The steel front cover of a 48 V battery box is earthed, and the cells' poles face it. We want an insulating layer inside it, in case of a dent or a loose wire.

Positions are from the case's middle (x) and bottom (z). The pole connections span x ±166 and z 53 to 458, and their studs end 36 from the cover's inner face. The inner poles stand at x ±45, the upper three pairs at z 337, 392 and 447. Soft insulating caps cover all pole nuts, and both ends of the pack float. Above them the management board's bare bars reach out to x -182, and the board itself, 143 behind the cover, out to x -207 and up to z 666. Two bare terminal links, 85 behind the cover with their bolts, begin at z 696. A display module of 80 x 60, centred at z 400, and a button's nut, 25 across, at z 353 must stay free. An earth terminal at x 215, z 500 needs bare room from x 209 outward. Two cable-tie mounts, 19 square, are stuck onto your part at x -15, z 475 and 540. Up to 58.4 V and about 52 °C; 3,000 a year.

Air already separates the poles from the cover by 36 mm, so this layer is a second barrier and can be thin. It is a 0.5 mm polycarbonate film of a flame-retardant grade, because it lies before the cells. The film comes with adhesive on its back, and a steel-rule die cuts outline and opening in one stroke. Such a die is cheap enough for 3,000 a year.

The sheet is 380 x 640, centred at z 355. It passes the pole connections by 24 at each side and by 18 at the bottom, the bare bars by 8, and the top of the board by 9. It ends well before the earth terminal. The board's left edge runs 17 past the sheet, and the terminal links begin 21 above it. Both lie more than twice as far from the cover as the poles do, and there the air stands alone. That is enough against a dent, but a cable that comes off a link can touch the steel above the sheet. So the sheet must grow to 380 x 710, centred at z 390: its top then lies at z 745, past the links, which end at z 732.

One opening of 105 x 117 clears display and button by at least 9 all round. It ends at z 446.5, below the lower tie mount, so both mounts have a full seat. But the opening also leaves bare steel before the inner poles at z 337 and 392, and before half of those at z 447. There the caps on the pole nuts are the second barrier against a dent. A loose wire can still touch the steel: as the pack floats, a first touch draws no current, but a second one elsewhere would. So the opening must shrink to a stepped one: 84 x 66 round the display, from z 367 to 433, and 36 wide below that, down to z 335. It still clears the display by 2 and the nut by 3, and the sheet then lies before every pole's stud. Bare steel remains only behind the display and in narrow gaps round it and the nut. All corners have a radius of 5, as sharp ones lift first.

The part in build123d (millimetres):

```python
"""Cover liner, drawn flat about the sheet's middle, which lies at x 0, z 355 in the case.
Here y points up in the case, and the face at z = FILM is stuck to the cover."""

from build123d import *

HEIGHT = 800
MID_Z = HEIGHT / 2
FILM = 0.5
COVER_LINER_W, COVER_LINER_H, COVER_LINER_Z = 380, 640, 355  # before the cells and the management board
LINER_OPENING, LINER_OPENING_Z, COVER_LINER_R = (105, 117), MID_Z - 12, 5  # round display and button

with BuildPart() as liner:
    with BuildSketch():
        RectangleRounded(COVER_LINER_W, COVER_LINER_H, COVER_LINER_R)
        with Locations((0, LINER_OPENING_Z - COVER_LINER_Z)):
            RectangleRounded(*LINER_OPENING, COVER_LINER_R, mode=Mode.SUBTRACT)
    extrude(amount=FILM)

result = liner.part
```
